Behind a 1U unit in a 19 inch rack, loose cables need guiding and tying without blocking the equipment's air. This part closes the rear of the unit's support frame. Sizes are from the centre line and the foot of the rack unit.

1. Fixes over the frame's rear ears with the rack screws already there, M5 or M6, at ±232.55 mm and at heights of 5.95 and 37.7 mm.
2. Stays within the unit: 482.6 mm wide, 44 mm high.
3. Anything that reaches forward into the frame passes between side walls at ±223 mm and stays above the foot of the unit.
4. Connectors up to 20 mm across go through at many places across the width.
5. At least 30% of the rear face is open.
6. Cables can be tied both at the rear face and just inside the frame.
7. Carries only the cables' weight and light pulls; dry room.
8. Quantity: 3,000 a year.

Tying places both at the face and inside the frame suggest an angle: a 482 × 43.65 mm face and a flange that reaches 43.65 mm forward. The fold also stiffens a strip that is mostly holes. It is DC01 steel, 1.52 mm, turret punched, bent once and powder coated.

The face has fifteen 25 mm holes at 30 mm pitch. They pass the connectors, leave 5 mm webs and open 7,360 of 21,040 mm², or 35%. The outermost holes end 6 mm before the rack slots. The flange, shorter than the face, has thirteen of the same holes.

Three tie slots, 30 × 4.5 mm, run beyond the holes in both face and flange, with 2.75 mm of metal between slot and hole.

The flange is 440 mm long, which leaves 3 mm to each side wall. Notches of 2 mm at its ends let the fold finish cleanly beside the full-width face. Slots of 8 × 6.6 mm take M5 or M6 screws.

CAD program (CadQuery, mm):

```python
"""Cable panel. An angle: its outer corner lies along y, the face stands up and the flange points to -x."""

import cadquery as cq

T = 1.52  # 16 gauge
BEND_R = 1
BEND = BEND_R + T  # how far a square bend reaches from its outer faces
RELIEF = 2  # notch where a flange ends
CORNER_R = 3
WIDTH, HEIGHT = 482, 43.65  # of the panel; the height is also that of a 1U unit
RACK_HOLES = 465.1
RACK_RISE = 31.75
RACK_SLOT = (8, 6.6)  # passes M5 and M6 after coating
FLANGE_L = 440
CABLE_D, CABLE_PITCH, CABLE_AT = 25, 30, 22
FACE_HOLES, FLANGE_HOLES = 15, 13
TIE_SLOT, TIE_PITCH, TIE_AT, TIES = (30, 4.5, 1.5), 180, 39.5, 3

face = (
    cq.Workplane("YZ")
    .center(0, HEIGHT / 2)
    .rect(WIDTH, HEIGHT)
    .extrude(-T)
    .edges("|X")
    .fillet(CORNER_R)
    .rarray(RACK_HOLES, RACK_RISE, 2, 2)
    .slot2D(*RACK_SLOT)
    .cutBlind(-T)
)

# room for the bend, with a round relief at each end
inner, outer = FLANGE_L / 2, FLANGE_L / 2 + RELIEF
middle, top = (inner + outer) / 2, BEND + RELIEF / 2
notch = (
    cq.Workplane("YZ")
    .moveTo(-outer, -BEND)
    .lineTo(-outer, BEND)
    .threePointArc((-middle, top), (-inner, BEND))
    .lineTo(inner, BEND)
    .threePointArc((middle, top), (outer, BEND))
    .lineTo(outer, -BEND)
    .close()
    .extrude(-T)
)

flange = (
    cq.Workplane("XZ")
    .moveTo(-HEIGHT, 0)
    .lineTo(-BEND, 0)
    .tangentArcPoint((0, BEND), relative=False)
    .lineTo(0, CABLE_AT)
    .lineTo(-T, CABLE_AT)
    .lineTo(-T, BEND)
    .tangentArcPoint((-BEND, T), relative=False)
    .lineTo(-HEIGHT, T)
    .close()
    .extrude(FLANGE_L / 2, both=True)
    .edges("|Z and <X")
    .fillet(CORNER_R)
)

panel = face.cut(notch).union(flange)

tie_l, tie_w, tie_r = TIE_SLOT
tie = cq.Sketch().rect(tie_l, tie_w).vertices().fillet(tie_r)
flange_plane = cq.Plane(origin=(0, 0, 0), xDir=(0, 1, 0), normal=(0, 0, 1))
for plane, holes in (("YZ", FACE_HOLES), (flange_plane, FLANGE_HOLES)):
    cable_holes = (
        cq.Workplane(plane)
        .center(0, CABLE_AT)
        .rarray(CABLE_PITCH, 1, holes, 1)
        .circle(CABLE_D / 2)
        .extrude(T, both=True)
    )
    tie_slots = (
        cq.Workplane(plane)
        .center(0, TIE_AT)
        .rarray(TIE_PITCH, 1, TIES, 1)
        .placeSketch(tie)
        .extrude(T, both=True)
    )
    panel = panel.cut(cable_holes).cut(tie_slots)

result = panel
```
